Two of these supports carry the mass filter in its vacuum chamber, so we need 1,000 a year. The filter is a bundle of four rods held in two alumina rings, each 39.96 mm outside and 10 mm wide. It weighs about 0.5 kg, which puts 2.5 N on each support.

The support must hold its ring centred on the ion axis, 32 mm above the chamber's floor, and keep it from turning or sliding. Ions arrive through bores in the chamber's own aluminium walls, so the two must stay in line as the chamber warms.

The chamber is 80 mm wide inside, its floor is 16 mm thick, and its lid lies 42 mm above the axis. Bundle and supports are lowered in together, and tools reach them only from above. The rods carry up to 2.7 kV and reach 13 mm from the axis. Under high vacuum, any trapped air would leak out for hours.

I mill the saddle from 6061 flat bar. The chamber is aluminium too, so the filter's axis rises with the chamber's bores as both warm.

- **Seat:** a 40 mm bore gives the ring 0.04 mm of clearance. It also keeps the earthed metal 7 mm from the rods. At 14 mm thick, the saddle covers the 10 mm ring with 2 mm to spare on each side.
- **Fixing:** only the top can be reached, so two 4.5 mm holes run down the full 60 mm height for long M4 screws into the floor. They stand 25.5 mm from the axis, which leaves 3.25 mm of metal beside the bore. The screws have 0.25 mm of play all round, so on their own they would let the ring sit that far off the ion axis. So both saddles are held against 8 mm gauge blocks on the same side wall of the chamber while their screws are tightened.
- **Clamping:** an M3 hole from the top takes a set screw that stops the ring from turning and sliding.
- **Vents:** a 2 mm cross hole lets the air out of each screw hole in the saddle. It doesn't reach the blind thread in the floor, so I use vented M4 screws, with a 1 mm hole right through, to let out the air under their tips.

The body is 64 mm wide, so it goes into the 80 mm chamber with 8 mm free on each side.

CAD program (OpenSCAD, mm):

```openscad
// Filter saddle.

$fn = 96;

FLOOR = -32;
RING_D = 40;
SADDLE_W = 64;
SADDLE_T = 14;
SADDLE_TOP = 28;
SADDLE_SCREWS = [-25.5, 25.5];

eps = 0.01;

// The ion axis is z, and y points up.
difference() {
    translate([-SADDLE_W / 2, FLOOR, -SADDLE_T / 2])
        cube([SADDLE_W, SADDLE_TOP - FLOOR, SADDLE_T]);

    cylinder(d = RING_D, h = SADDLE_T + 2 * eps, center = true);

    for (x = SADDLE_SCREWS) {  // with play: 8 mm gauge blocks centre the saddle
        translate([x, FLOOR - eps, 0])
            rotate([-90, 0, 0])
                cylinder(d = 4.5, h = SADDLE_TOP - FLOOR + 2 * eps);

        translate([x, SADDLE_TOP - 10, 0])  // vents
            cylinder(r = 1, h = SADDLE_T);
    }

    rotate([-90, 0, 0])
        cylinder(d = 3, h = SADDLE_TOP + eps);
}
```
